This cover closes the belly of a survey drone under its camera and electronics, and comes off whenever the payload is changed. Positions are in mm from a ground datum in the centre plane: y aft, z up.

- Fill the opening from y -76 to 246, whose side edges run through z 90, 93 (at y 100) and 117 and whose corners have a radius of 10 mm, flush with the fuselage.
- Stay under a bulkhead at y 88 to 91, which reaches down to 1.13 mm under the fuselage surface.
- Fixing points: M3 threads at x ±11, at y -66 with their face at z 87, and at y 240 with their face at z 115.
- Hold a glass disc 54 x 1.5 centred at y 5. The 50 mm lens above it ends at z 90 and can dip 4 mm in a landing.
- Let air out under a heat sink at y 135 to 205, and into the payload bay.
- Let a USB-C plug reach a socket at x -22, y 80.
- It carries air load only, at 20 m/s; dry weather, sun.
- Yearly need: 200.

A curved panel with a window seat, screw bosses and vents would take several pieces if it were formed from sheet. Sintered in PA12 it is one, with no tool to pay off over 200 a year.

The wall is 1.13 mm and follows the fuselage surface; it just meets the edge of the bulkhead, so it can be no thicker there. A gap of 0.3 mm all round lets the cover drop out freely, and the corners have a radius of about 10 mm. Four bosses of 9.4 mm reach up to the threaded faces, so tightening a screw does not bend the thin wall. The screw heads sink into 6.6 mm recesses, out of the airflow.

The glass lies in a 54.2 mm seat over a 50 mm hole, which leaves a ledge 2 mm wide to bond it on. Five slots of 44 x 4 mm lie under the heat sink and two more under the payload bay. A 15 x 9 mm opening admits the USB plug, so settings can be changed with the cover on.

CAD program (build123d, mm):

```python
"""Belly hatch."""

import functools
import math
from build123d import *

GLUE, FORMED_GLUE = 0.1, 0.13  # bond lines; the second lies on the free side of a formed sheet
SEAM = 0.3  # play of what comes off or out
PLY = 3  # plywood of frames, ribs and spars
M3_CLEAR = 3.4
NOSE_Y, TAIL_END_Y = -408, 738
FUSELAGE = [(NOSE_Y, 0, 136, 136), (-390, 40, 109, 162), (-340, 65, 95, 194), (-240, 81, 83, 227), (-100, 86, 77, 246), (40, 85, 78, 249),
            (170, 77, 89, 239), (300, 62, 116, 230), (450, 44, 151, 224), (600, 27, 178, 223), (TAIL_END_Y, 20, 190, 230)]
FULLNESS, ROUND_FROM_Y = 2.4, 600  # the section is a superellipse that turns into a circle at the tail
SHELL_WALL = 1
CUT_RADIUS = 10
BELLY_CUT = [(-76, 90), (100, 93), (246, 117)]  # edge of the belly hatch as y, z
INSIDE = SHELL_WALL + FORMED_GLUE
BULKHEAD_Y = {"nose": -302, "front": -86.5, "mid": 89.5, "rear": 260.5}
LUG_PITCH = 22
LUG_REACH = 19
LUG_Z = {"front": 87, "rear": 115}
HATCH_WALL, WINDOW = INSIDE, (54, 1.5)
LOUVRES = [(y, 44, 4) for y in (-52, -44, 150, 160, 170, 180, 190)]  # air for the bays: y, width, length
PAYLOAD_Y = 5
SERVICE_AT = (-22, 93)
SERVICE_MOUTH = 8
SERVICE_WAY = (15, 9)


def about(middle, width):
    return middle - width / 2, middle + width / 2


def rod(d, start, way, length):
    return Solid.make_cylinder(d / 2, length, Plane(start, z_dir=way))


def curve(points, **more):
    return Edge.make_spline([Vector(p) for p in points], parameters=list(range(len(points) + bool(more.get("periodic")))), **more)


@functools.cache
def fuselage_lines():
    return Edge.make_spline([Vector(row[1:]) for row in FUSELAGE], parameters=[math.sqrt(row[0] - NOSE_Y) for row in FUSELAGE]).geom_adaptor()


def fuselage_at(y, inset=0.0):
    """Half width, middle, half height and fullness of the section at y, `inset` under the paint."""
    at = lambda v: fuselage_lines().Value(math.sqrt(v - NOSE_Y)).Coord()
    half, low, high = [v + way * inset * math.hypot(1, (b - a) / 0.1) for v, a, b, way in zip(at(y), at(y - 0.05), at(y + 0.05), (-1, 1, -1))]
    t = min(max((y - ROUND_FROM_Y) / (TAIL_END_Y - ROUND_FROM_Y), 0), 1)
    return half, (low + high) / 2, (high - low) / 2, FULLNESS - (FULLNESS - 2) * t * t * (3 - 2 * t)


def fuselage_heights(x, y, inset=0.0):
    half, mid, tall, n = fuselage_at(y, inset)
    rise = tall * (1 - (abs(x) / half) ** n) ** (1 / n)
    return mid - rise, mid + rise


def oval(half, mid, tall, n, count=32):
    ways = [(math.sin(2 * math.pi * k / count), -math.cos(2 * math.pi * k / count)) for k in range(count)]
    return [(half * a * (r := (abs(a) ** n + abs(b) ** n) ** (-1 / n)), mid + tall * b * r) for a, b in ways]


def fuselage_points(y, inset=0.0):
    return [(x, y, z) for x, z in oval(*fuselage_at(y, inset))]


def fuselage_stations(y0, y1, count):
    a, b = math.sqrt(y0 - NOSE_Y), math.sqrt(y1 - NOSE_Y)
    return [NOSE_Y + (a + (b - a) * k / (count - 1)) ** 2 for k in range(count)]


@functools.cache
def fuselage_body(y0, y1, inset=0.0, count=12):
    return Solid.make_loft([Wire([curve(fuselage_points(y, inset), periodic=True)]) for y in fuselage_stations(y0, y1, count)])


BULKHEAD_FACES = {name: about(y, PLY) for name, y in BULKHEAD_Y.items()}
LUGS = [Pos(0, BULKHEAD_FACES["front"][1], LUG_Z["front"]), Pos(0, BULKHEAD_FACES["rear"][0], LUG_Z["rear"]) * Rot(0, 0, 180)]
LUG_SCREWS = [lug * Pos(side * LUG_PITCH / 2, LUG_REACH, 0) for lug in LUGS for side in (1, -1)]
WINDOW_Z = round(fuselage_heights(WINDOW[0] / 2, PAYLOAD_Y)[0] + 1.5, 1)


def belly_outline(gap=0.0):
    (y0, z0), (y1, z1), (y2, z2) = BELLY_CUT
    with BuildSketch() as outline:
        Polygon((y0 + gap, 55), (y2 - gap, 55), (y2 - gap, z2 - gap), (y1, z1 - gap), (y0 + gap, z0 - gap), align=None)
        fillet(outline.vertices().sort_by(Axis.Y)[2:], CUT_RADIUS - gap)
    return outline.sketch


def right_across(outline):
    with BuildPart() as prism:
        with BuildSketch(Plane.YZ):
            add(outline)
        extrude(amount=100, both=True)
    return prism.part


ends = (BELLY_CUT[0][0] - 6, BELLY_CUT[-1][0] + 6)
with BuildPart() as bosses:
    add([screw * rod(9.4, (0, 0, 0), (0, 0, -1), 20) for screw in LUG_SCREWS])
    add(rod(WINDOW[0] + 3, (0, PAYLOAD_Y, WINDOW_Z + WINDOW[1]), (0, 0, -1), 20))
    add(fuselage_body(*ends, HATCH_WALL / 2), mode=Mode.INTERSECT)
with BuildPart() as hatch:
    add(fuselage_body(*ends))
    add(fuselage_body(ends[0] - 1, ends[1] + 1, HATCH_WALL), mode=Mode.SUBTRACT)
    add(right_across(belly_outline(SEAM)), mode=Mode.INTERSECT)
    add(bosses.part)
    add([screw * rod(M3_CLEAR, (0, 0, 1), (0, 0, -1), 6) for screw in LUG_SCREWS], mode=Mode.SUBTRACT)
    add([screw * rod(6.6, (0, 0, -4), (0, 0, -1), 20) for screw in LUG_SCREWS], mode=Mode.SUBTRACT)
    add(rod(WINDOW[0] + 2 * GLUE, (0, PAYLOAD_Y, WINDOW_Z), (0, 0, 1), 5), mode=Mode.SUBTRACT)
    add(rod(WINDOW[0] - 4, (0, PAYLOAD_Y, WINDOW_Z), (0, 0, -1), 20), mode=Mode.SUBTRACT)
    with BuildSketch(Plane.XY.offset(60)):
        for y, width, length in LOUVRES:
            with Locations((0, y)):
                SlotOverall(width, length)
        with Locations((SERVICE_AT[0], BULKHEAD_FACES["mid"][0] - SERVICE_MOUTH)):
            RectangleRounded(*SERVICE_WAY, 3)
    extrude(amount=50, mode=Mode.SUBTRACT)

result = hatch.part
```
